- Closes the front of a servo motor, bolts it to a robot arm, and carries the front bearing and the holding brake.
- Datum: flange face, mm; minus is into the motor.
- Arm: pilot and bolt circle as IEC FF165, pilot 130 j6 x 3.5, four 11 mm holes on a 165 circle at 45°, M10 bolts from behind. Room 160 square.
- Bearing 25 x 52 x 15, sealed on both sides, front face at +0.5; its outer ring is pushed forward by the brake's spigot.
- Brake: 92 across, mounting face at -17, four M6 threads on a 72 circle at 45°, screwed from the front.
- Housing: starts at -17, 142 square with corner recesses; bore 134 H7, 9.5 deep; four M5 threads on a 146 circle from 57°.
- Torque 22 N m, both ways. Splash water outside.
- 3,000 a year.

Torque from brake and stator leaves through this piece, and water must not pass it. I cast it in A356 in a gravity die, which fills the 12 mm flange soundly, and machine every seat.

The bearing sits in a 52.01 bore behind a lip. The lip's 47 mm opening overlaps the outer ring by 2.5 all round, so the brake's spigot can clamp the ring. The bore and the 133.99 spigot are turned in one chucking, which keeps the shaft central in the housing.

A boss 92 across carries the brake; the recess round it leaves a 10.5 mm web under the pilot and saves metal. The brake screws sink to -5, deep enough for sealing rings under their heads. The housing screws sink 10 mm, so their heads stay below the flange face.

The spigot's groove is 1.55 deep below the 134 bore and squeezes a 2 mm O-ring by 22 %.

The part in build123d (millimetres):

```python
"""Front shield."""

import math
from build123d import *

LEAD_IN = 0.5  # chamfer on bores and spigots
FRAME = 142  # across the flats, and across the floors of the corner recesses
RIB = 47  # from the axis to the faces of the corner recesses
RIB_CHAMFER = 4
OUTLINE_R = 1
FLANGE_T, FLANGE_R = 12, 14
SEAM_Z = -17  # front shield to housing
PILOT_D, PILOT_H, PILOT_CHAMFER = 130, 3.5, 1  # IEC 60072 FF165, j6
MOUNT_CIRCLE, MOUNT_HOLE, MOUNT_ANGLE = 165, 11, 45  # IEC 60072 FF165, for M10
SPOT_D, SPOT_DEPTH = 20, 1  # seats of the mounting bolts
SHIELD_CIRCLE, SHIELD_ANGLE = 146, 57  # the front shield's screws
SHIELD_COUNTERBORE, SHIELD_SEAT = 10.5, 10
OPENING_D = 47
BRAKE_CIRCLE, BRAKE_COUNTERBORE, BRAKE_SEAT_Z = 72, 11, -5
CLEARANCE = {3: 3.4, 4: 4.5, 5: 5.5, 6: 6.6}
SHIELD_DRAFT = 2
SEAT_D = 134  # the housing's seat at each end
SPIGOT_D, SPIGOT_L, SPIGOT_BORE = 133.99, 9, 121  # j6 in the housing's H7
SEAL_GROOVE_D, SEAL_GROOVE_W, SEAL_GROOVE_Z = 130.9, 2.6, -20  # for the O-ring 130 x 2
BOSS_D, WEB_Z = 92, -7  # the brake's seat, and the floor of the recess round it
FRONT_BEARING_Z = 0.5  # its outer face
FRONT_BORE = 52.01  # H7
DIE_DRAFT = 3


def polar(radius, angle):
    return radius * math.cos(math.radians(angle)), radius * math.sin(math.radians(angle))


def circle_of(diameter, first, count=4):
    return [polar(diameter / 2, first + k * 360 / count) for k in range(count)]


MOUNT_HOLES = circle_of(MOUNT_CIRCLE, MOUNT_ANGLE)
SHIELD_HOLES = circle_of(SHIELD_CIRCLE, SHIELD_ANGLE)
BRAKE_HOLES = circle_of(BRAKE_CIRCLE, MOUNT_ANGLE)


def rise(depth, draft):
    return depth * math.tan(math.radians(draft))


def half_section(*corners):
    """Half of a round piece's section, from (radius, z) or (radius, z, corner radius)."""
    with BuildSketch(Plane.XZ) as section:
        Polygon(*[c[:2] for c in corners], align=None)
        for r, z, size in (c for c in corners if len(c) == 3):
            fillet(section.vertices().sort_by_distance((r, z, 0))[0], size)
    return section.sketch


def ring_section(bore, outside, z0, z1):
    return half_section((bore / 2, z0), (outside / 2, z0), (outside / 2, z1), (bore / 2, z1))


def outline_corners(inset=0):
    """The body's outline: a square with a stepped recess at each corner."""
    half, rib = FRAME / 2 - inset, RIB - inset
    floor, cut = half * math.sqrt(2) - rib, RIB_CHAMFER - inset * (2 - math.sqrt(2))
    eighth = [(half, rib - cut), (half - cut, rib), (floor, rib)]
    quarter = eighth + [(y, x) for x, y in reversed(eighth)]
    return [(x * c - y * s, x * s + y * c) for c, s in ((1, 0), (0, 1), (-1, 0), (0, -1)) for x, y in quarter]


def outline(z, inset=0):
    with BuildSketch(Plane.XY.offset(z)) as sketch:
        Polygon(*outline_corners(inset), align=None)
        fillet(sketch.vertices(), OUTLINE_R)
    return sketch.sketch


def front_shield_body(stock=0):
    """The shield without its bores; stock is what the casting carries on machined faces."""
    spigot_end, boss_z = SEAM_Z - SPIGOT_L - stock, SEAM_Z - stock
    with BuildPart() as shield:
        with BuildSketch(Plane.XY.offset(-FLANGE_T)):
            RectangleRounded(FRAME, FRAME, FLANGE_R)
        extrude(amount=FLANGE_T + stock, taper=SHIELD_DRAFT)
        loft([outline(-FLANGE_T), outline(boss_z, rise(-FLANGE_T - boss_z, SHIELD_DRAFT))], ruled=True)  # the step that meets the housing
        for d, root, end in ((PILOT_D, stock, PILOT_H + stock), (SPIGOT_D, boss_z, spigot_end)):
            r = d / 2 + stock
            sunk = root - math.copysign(1, end)
            foot = [(r + rise(abs(end - root), SHIELD_DRAFT), root, stock), (r + stock + LEAD_IN, root), (r, sunk)] if stock else [(r, sunk)]  # drafted and filleted as cast
            revolve(half_section((0, end), (r, end), *foot, (0, sunk)), Axis.Z)
        outer, inner = SPIGOT_BORE / 2, BOSS_D / 2
        revolve(half_section((0, boss_z), (inner - rise(stock, DIE_DRAFT), boss_z), (inner + rise(WEB_Z - SEAM_Z, DIE_DRAFT), WEB_Z, 3),
                             (outer - rise(WEB_Z - SEAM_Z + SPIGOT_L, DIE_DRAFT), WEB_Z, 3), (outer + rise(stock, DIE_DRAFT), spigot_end), (0, spigot_end)),
                Axis.Z, mode=Mode.SUBTRACT)  # recess round the brake's seat
    return shield.part


spigot_end, r = SEAM_Z - SPIGOT_L, SPIGOT_D / 2
with BuildPart() as shield:
    add(front_shield_body())
    chamfer(shield.faces().sort_by(Axis.Z)[-1].outer_wire().edges(), PILOT_CHAMFER)
    revolve(half_section((r - LEAD_IN, spigot_end), (r, spigot_end), (r, spigot_end + 2 * LEAD_IN)), Axis.Z, mode=Mode.SUBTRACT)
    revolve(ring_section(SEAL_GROOVE_D, SEAT_D, SEAL_GROOVE_Z - SEAL_GROOVE_W, SEAL_GROOVE_Z), Axis.Z, mode=Mode.SUBTRACT)
    revolve(half_section((0, PILOT_H), (OPENING_D / 2 + LEAD_IN, PILOT_H), (OPENING_D / 2, PILOT_H - LEAD_IN), (OPENING_D / 2, FRONT_BEARING_Z),
                         (FRONT_BORE / 2, FRONT_BEARING_Z), (FRONT_BORE / 2, SEAM_Z + LEAD_IN), (FRONT_BORE / 2 + LEAD_IN, SEAM_Z), (0, SEAM_Z)),
            Axis.Z, mode=Mode.SUBTRACT)  # bearing seat behind its lip
    with Locations(*MOUNT_HOLES):
        Hole(MOUNT_HOLE / 2)
    with BuildSketch(Plane.XY.offset(-FLANGE_T)):
        with Locations(*MOUNT_HOLES):
            Circle(SPOT_D / 2)
    extrude(amount=SPOT_DEPTH, mode=Mode.SUBTRACT)
    with Locations(*SHIELD_HOLES):
        CounterBoreHole(CLEARANCE[5] / 2, SHIELD_COUNTERBORE / 2, SHIELD_SEAT)
    with Locations(*[(x, y, PILOT_H) for x, y in BRAKE_HOLES]):
        CounterBoreHole(CLEARANCE[6] / 2, BRAKE_COUNTERBORE / 2, PILOT_H - BRAKE_SEAT_Z)

result = shield.part
```
